The tilting camera on a drone has an 18 mm port in its right side wall, through which a motor's screws are reached. The port needs a cover, and the camera head needs weight on that side.

- The wall is 2.5 mm thick; its outer face lies 51 mm to the right of the roll axis.
- Inside, a camera body begins 12 mm behind that outer face.
- Left of the roll axis are a 50 g motor at 60.5 mm, the arm that carries it, about 28 g at 47 mm, and a 45 g camera at 29 mm. A 120 g camera sits 21 mm to the right. Offset what remains.
- Keeps out spray; can be removed for service.
- 100 a year.

First the balance: 50 × 60.5 + 28 × 47 + 45 × 29 − 120 × 21 leaves about 3,130 g mm to the left. At roughly 50 mm from the axis, the plug must weigh some 63 g.

There is little room for that, so density decides the material. Aluminium would need three times the volume. Brass C360 also turns quickly, and paint hides it.

The plug has a 17.8 mm spigot, 10 mm long, which ends 2 mm short of the camera inside. Outside is a head of 21 mm, 13 mm thick, which laps the port's edge by 1.5 mm all round. Together they weigh about 59 g, with their centre of mass some 53 mm from the roll axis, and give about 3,170 g mm, which offsets the 3,130. The head is thick for that reason alone: at 6 mm the plug would weigh about 39 g and give about 1,920 g mm. That is about 1,210 g mm too little, and the camera head would still lean to the left.

The 0.2 mm of play in the port leaves room for a soft sealant, which keeps water out and lets the plug be pushed out again.

The part in FreeCAD (millimetres):

```python
"""Camera plug. Shuts the port, and balances the pitch motor about the roll axis."""

import FreeCAD as App
import Part
from FreeCAD import Vector

PORT_D = 18
PLUG_L = 10
HEAD_T = 13  # gives the plug the weight that balances the motor


def half_section(points):
    """Face of a turned piece from (diameter, z) pairs."""
    corners = [Vector(d / 2, 0, z) for d, z in points]
    return Part.Face(Part.makePolygon(corners + corners[:1]))


CAMERA_PLUG = [(0, -PLUG_L), (PORT_D - 1.2, -PLUG_L), (PORT_D - 0.2, 0.5 - PLUG_L), (PORT_D - 0.2, 0), (PORT_D + 3, 0), (PORT_D + 3, HEAD_T - 0.5), (PORT_D + 2, HEAD_T), (0, HEAD_T)]

plug = half_section(CAMERA_PLUG).revolve(Vector(0, 0, 0), Vector(0, 0, 1), 360)

result = plug
Part.show(result)
```
